Coats hang from this rail across the back of a hall tree. Measure x from its middle and z from its mid-height, in mm.

- It fits between two uprights 814 apart. Each has an M6 bolt with its head 24 inside the rail's end at z 0, and dowels 12 long at z ±16. Cams are 15 across and 12.5 high.
- Five bought hooks at x 0, ±165 and ±330. Each has a 32 × 54 plate centred at z 8 and two rear bosses, 8 across and 8 long, tapped M4, at z 20 and −4. No screws may show. The upper tips stand 58 out.
- Stiles above and below, each with 6 mm dowels 23 long at x ±24.
- 5 mm sheets lap 7.5 into both long edges and need to float.
- Each hook carries 40 N. Children may pull 200 N forwards in all.
- 6,000 a year.

The forward pull decides the section. With 200 N at the middle of 814 mm the moment is 41 N m. At the middle hook the boss seats leave about 73 mm of a 90 mm height, so 16 mm MDF sees 41,000/(73 × 16²/6), about 13 MPa. The 90 mm also frames the 54 mm plates, and leaves 42 mm between the stile dowels' holes from above and below.

The hooks are screwed from behind. Their bosses drop into 8.5 mm seats bored 8.5 mm deep in the front, which take the coats' weight. That leaves 7.5 mm of board under each screw head. A 40 N coat at the upper tip pulls the upper screw with about 40 × 58/39 = 60 N.

Slots 5.6 × 8 mm run along both edges for the sheets. Cam bores open at the back. The rail is sized, slotted and bored, then painted, with its front edges eased.

The model, in FreeCAD:

```python
"""Hook rail, drawn lying on its back: x from its middle, y up from its mid-height, z from its back to its front."""

import FreeCAD as App
import Part
from FreeCAD import Vector

T = 16                              # painted MDF
EASE = 1.5                          # radius on the edges that show
HANDS = LEFT, RIGHT = -1, 1
CHEST_W = 970
INNER_W = CHEST_W - 2 * T
SLOT_W, SLOT_DEEP, SLOT_LIP = 5.6, 8, 4     # in the back frame
STILE_W = 62
HOOK_RAIL, HOOK_RAIL_Z = 90, 1478
RAIL_L = INNER_W - 2 * STILE_W
HOOKS, HOOK_PITCH, HOOK_Z = 5, 165, 1486
BOSS_D, BOSS_H, BOSS_YS, HOOK_SCREW = 8, 8, (-12, 12), (4, 16)       # two tapped bosses, screwed from behind the rail
CAM_D = 15
CAM_SET = 24
BORE_DEEP = 12.7
BOLT_HOLE = 8
DOWEL_D, DOWEL_L, DOWEL_IN = 6, 35, 12
SHALLOW, DEEP = DOWEL_IN + 0.5, DOWEL_L - DOWEL_IN + 1      # holes for a dowel's two ends
CLEARANCE = {3: 3.2, 3.5: 4, 4: 4.5}
SYSTEM = 32                         # the boring machine's pitch, between the two dowels in an end
CENTRE_DOWEL_XS = (-24, 24)

HOOK_SCREWS = [((i - HOOKS // 2) * HOOK_PITCH, HOOK_Z - HOOK_RAIL_Z + y)
               for i in range(HOOKS) for y in BOSS_YS]


def blank(length, width):
    """A rectangular board with eased edges."""
    board = Part.makeBox(length, width, T, Vector(-length / 2, -width / 2, 0))
    return board.makeFillet(EASE, [e for e in board.Edges if e.BoundBox.ZMin > T / 2])


def slots(length, width):
    """Slots for the beadboard, right along both edges."""
    return [
        Part.makeBox(length, 2 * SLOT_DEEP, SLOT_W,
                     Vector(-length / 2, s * width / 2 - SLOT_DEEP, SLOT_LIP))
        for s in HANDS
    ]


rail = blank(RAIL_L, HOOK_RAIL)
cuts = slots(RAIL_L, HOOK_RAIL)

# cams, bored from the back
for s in HANDS:
    cuts.append(Part.makeCylinder(CAM_D / 2, BORE_DEEP, Vector(s * (RAIL_L / 2 - CAM_SET), 0, 0)))

for s in HANDS:
    # bolt and dowels in the rail's end
    end = s * RAIL_L / 2
    inward = Vector(-s, 0, 0)
    cuts.append(Part.makeCylinder(BOLT_HOLE / 2, CAM_SET - 4, Vector(end, 0, T / 2), inward))
    for y in (-SYSTEM / 2, SYSTEM / 2):
        cuts.append(Part.makeCylinder(DOWEL_D / 2, SHALLOW, Vector(end, y, T / 2), inward))
    # centre dowels in the rail's long edge
    for x in CENTRE_DOWEL_XS:
        cuts.append(Part.makeCylinder(DOWEL_D / 2, DEEP, Vector(x, s * HOOK_RAIL / 2, T / 2), Vector(0, -s, 0)))

# hook screws, with room for the bosses in the show face
for x, y in HOOK_SCREWS:
    cuts.append(Part.makeCylinder(CLEARANCE[HOOK_SCREW[0]] / 2, T, Vector(x, y, 0)))
    cuts.append(Part.makeCylinder((BOSS_D + 0.5) / 2, BOSS_H + 0.5, Vector(x, y, T), Vector(0, 0, -1)))

for c in cuts:
    rail = rail.cut(c)

result = rail.removeSplitter()
Part.show(result)
```
